- Covers a drone's spare battery socket while no pack is fitted. The blades in it are live at 68 V.
- Taking it off must need a tool.
- Datum: the top of the box that carries the socket, at the socket's middle.
- The socket's body is 90 × 32 mm with 5 mm corners and stands 8 mm high. Its contact blades reach 17 mm.
- Two M3 threads in one long side of the body, 36 mm either side of the middle and 5 mm up.
- Spray falls on it from above.
- It must not feed a fire.
- 300 a year.

A plain upturned tray does the job. Its inside is 91 × 32.8 mm at the mouth, and the draft narrows it to 90.85 × 32.65 mm at the top of the socket's body. That leaves 0.65 mm of play across the width. A mouth of 90.4 × 32.2 mm would leave only 0.05 mm there, less than moulded nylon holds, and the cap could jam. Its roof starts 18 mm above the box, so 1 mm stays free above the live blades. The rim stands 1 mm off the box.

Two 3.4 mm holes in one long wall take M3 screws into the socket's side, so fingers can't lift the cap away. Water runs off the closed top.

The material has to insulate and put itself out, which leads to flame-retardant glass-filled nylon. Injection moulding suits a deep tray: walls of about 3 mm and a 3 mm roof are nearly even, and the sides have 0.6° of draft. Only the two screw holes lie across the mould's pull. A 1.5 mm chamfer breaks the top edge.

The model, in CadQuery:

```python
"""Socket cap. Screwed over the rear socket while its bay is empty, so that it takes a tool to bare the blades."""

import cadquery as cq

CAP_SCREW_X = 36
CAP_SCREW_Z = 5
CLEAR = {3: 3.4, 4: 4.5, 5: 5.5, 6: 6.6, 8: 9}


def centred(w, h, r):
    return cq.Sketch().rect(w, h).vertices().fillet(r)


cap = (
    cq.Workplane("XY", origin=(0, 0, 1))
    .placeSketch(centred(97, 39, 8))
    .extrude(20, taper=0.6)
    .faces(">Z")
    .edges()
    .chamfer(1.5)
)
cavity = (
    cq.Workplane("XY", origin=(0, 0, 1))
    .placeSketch(centred(91, 32.8, 5))  # still clears the socket's body where the draft narrows it
    .extrude(17, taper=0.6)
)
screws = (
    cq.Workplane("XZ", origin=(0, -10, 0))
    .pushPoints([(x, CAP_SCREW_Z) for x in (-CAP_SCREW_X, CAP_SCREW_X)])
    .circle(CLEAR[3] / 2)
    .extrude(15)
)

result = cap.cut(cavity).cut(screws)
```
